At the outer end of a cylinder's hollow rod, a stud must be free to twist about the rod's axis while it passes thrust both ways. The part wanted here closes the rod and houses the stud's bearings.

- Datum: the rod's end face, z outward. The rod is 60 mm outside and 50.3 mm inside, threaded M52 × 2 for 28 mm.
- Two taper roller bearings, 17 × 40 × 13.25 mm, set against each other by a nut on the stud's inner end.
- A 25 × 40 × 7 mm shaft seal keeps dirt out. The stud's collar begins 8.5 mm above the datum.
- The drive screw's tip comes within 80 mm of the rod's end.
- Load: 13.5 kN, push or pull. Twisting is slow and small.
- It must be tightened with a spanner.
- 240 a year.

The bearings' outer rings need firm shoulders for thrust in both directions. I leave a web 13 mm thick between them, bored 34 mm, and seat one ring on each face. They stand back to back, so the stud's nut draws them up against the web. Each ring's outer corner is rounded by about 1 mm, so it touches the shoulder only from 34 to 38 mm. At peak the shoulder bears 13,500 / 226 = 60 MPa, far below C45's yield of over 300 MPa.

The piece is turned from C45. Its M52 × 2 thread goes into the rod, and a 60 mm flange, 8 mm high, stops on the rod's end and takes the push. A groove under the flange lets the thread run out. Two flats, 55 mm apart, take the spanner.

The upper 40 mm bore runs out through the flange and also holds the seal. Below the thread the outside is 49.4 mm and slips into the rod's bore. The bearing seats come from two chuckings, so both are ground in one holding to bring them in line. The plug is zinc plated before this grinding: 8 µm of zinc on the finished seats would take 16 µm off their diameter and tighten the rings' press fit.

The model, in CadQuery:

```python
"""Rod plug. Closes the rod and holds the swivel's two bearings; z = 0 on the tube's end."""

import cadquery as cq

LEAD_IN = 0.8
CUP_GRIP = 0.035
ROD_D = 60
PLUG_THREAD, PLUG_FLANGE, PLUG_L, PLUG_AF, PLUG_SEATS, PLUG_BORE = 52, 8, 44, 55, (-28, -15), 34
SWIVEL_BEARING = (17, 40, 13.25, 12, 11, 13)  # 30203


def flats(across, z0, z1):
    """Two spanner flats, square to x."""
    return (
        cq.Workplane("XY", origin=(0, 0, z0))
        .pushPoints([(-across, 0), (across, 0)])
        .rect(across, 2 * across)
        .extrude(z1 - z0)
    )


def groove(d, z0, z1):
    """An outside groove (diameter, from, to)."""
    return cq.Workplane("XY", origin=(0, 0, z0)).circle(d).circle(d / 2).extrude(z1 - z0)


CUP_R = (SWIVEL_BEARING[1] - CUP_GRIP) / 2
PLUG_OUTSIDE = [(24, -PLUG_L), (24.7, 0.7 - PLUG_L), (24.7, -25.3), (PLUG_THREAD / 2, -24), (PLUG_THREAD / 2, 0), (ROD_D / 2, 0), (ROD_D / 2, PLUG_FLANGE - 1), (ROD_D / 2 - 1, PLUG_FLANGE)]
PLUG_INSIDE = [(CUP_R + LEAD_IN, PLUG_FLANGE), (CUP_R, PLUG_FLANGE - LEAD_IN), (CUP_R, PLUG_SEATS[1]), (PLUG_BORE / 2, PLUG_SEATS[1]),
               (PLUG_BORE / 2, PLUG_SEATS[0]), (CUP_R, PLUG_SEATS[0]), (CUP_R, LEAD_IN - PLUG_L), (CUP_R + LEAD_IN, -PLUG_L)]
PLUG_RELIEF = (PLUG_THREAD - 3, -5, 0)

result = (
    cq.Workplane("XZ")
    .polyline(PLUG_OUTSIDE + PLUG_INSIDE)
    .close()
    .revolve(360, (0, 0, 0), (0, 1, 0))
    .cut(groove(*PLUG_RELIEF))
    .cut(flats(PLUG_AF, 2, PLUG_FLANGE))
)
```
